Design the motor gear for a small electric car, 1,000 a year. The owner fits it on a plain 2 mm motor shaft with small hand tools, and may take it off again.

Measure everything from the motor's mounting face. The shaft ends at 9.5 mm. A mounting plate fills the first 4 mm, with a 6.2 mm hole round the shaft. The driven gear's middle plane is at 7.8 mm, and a tyre's side wall stands at 10 mm. That gear has 42 teeth, module 0.5, 20 degrees, a profile shift of -0.3 and a 2.6 mm face. Its axis is 13.5 mm from the shaft. We want a reduction of 3.5:1. The motor gives 8 N mm at standstill. Carpet dust gets everywhere.

A 3.5:1 reduction from 42 teeth means 12 teeth here. A 20 degree gear that small is undercut unless it is shifted by (17 - 12) / 17 = 0.29, so I use +0.3. That also cancels the big gear's -0.3 and keeps the 13.5 mm centres.

The teeth are 3.2 mm wide, 0.3 mm past the mating face on each side. They end at 9.4 mm, short of the tyre.

Free-cutting brass is turned, then hobbed. The 5 mm hub lies just under the 5.05 mm root diameter, so the hob can run out over it. The hub faces the motor and reaches 0.8 mm into the plate's hole. An M1.6 set screw locks it to the shaft, placed with 0.3 mm to spare from both plate and teeth so the key can reach it. Tooth load is only 8 / 3 = 2.7 N.

The model, in CadQuery:

```python
"""Pinion. z = 0 is the middle of the teeth, 7.8 mm from the motor's mounting face; the motor lies toward -z."""

from math import acos, cos, pi, radians, sin, tan
import cadquery as cq

MODULE = 0.5
PINION_TEETH = 12
SHIFT = 0.3
BACKLASH = 0.1
MOTOR_SHAFT = 2
PINION_W, PINION_HUB_D, PINION_HUB = 3.2, 5, 3
GRUB = 1.6
GRUB_Z = -2.7


def gear_outline(teeth, shift):
    """20 degree involute teeth, the first one on +x."""
    pitch_r, pressure = MODULE * teeth / 2, radians(20)
    base, root, tip = pitch_r * cos(pressure), pitch_r + MODULE * (shift - 1.25), pitch_r + MODULE * (shift + 1)
    thick = MODULE * (pi / 2 + 2 * shift * tan(pressure)) - BACKLASH / 2

    def flank(r, tooth, side):
        roll = acos(min(base / r, 1))
        half = thick / (2 * pitch_r) + tan(pressure) - pressure - tan(roll) + roll
        angle = 2 * pi * tooth / teeth + side * half
        return r * cos(angle), r * sin(angle)

    radii = [root, *[max(base, root) + (tip - max(base, root)) * k / 4 for k in range(1, 5)]]
    plan = cq.Workplane("XY")
    for k in range(teeth):
        plan = (
            plan.spline([flank(r, k, -1) for r in radii])
            .lineTo(*flank(tip, k, 1))
            .spline([flank(r, k, 1) for r in reversed(radii)])
            .lineTo(*flank(root, k + 1, -1))
        )
    return plan.close()


hub = cq.Workplane("XY").circle(PINION_HUB_D / 2).extrude(-(PINION_W / 2 + PINION_HUB))
grub = cq.Workplane("YZ").center(0, GRUB_Z).circle(GRUB / 2).extrude(PINION_HUB_D)

result = (
    gear_outline(PINION_TEETH, SHIFT)
    .extrude(PINION_W / 2, both=True)
    .union(hub)
    .faces(">Z")
    .workplane(origin=(0, 0, 0))
    .hole(MOTOR_SHAFT)
    .cut(grub)
)
```
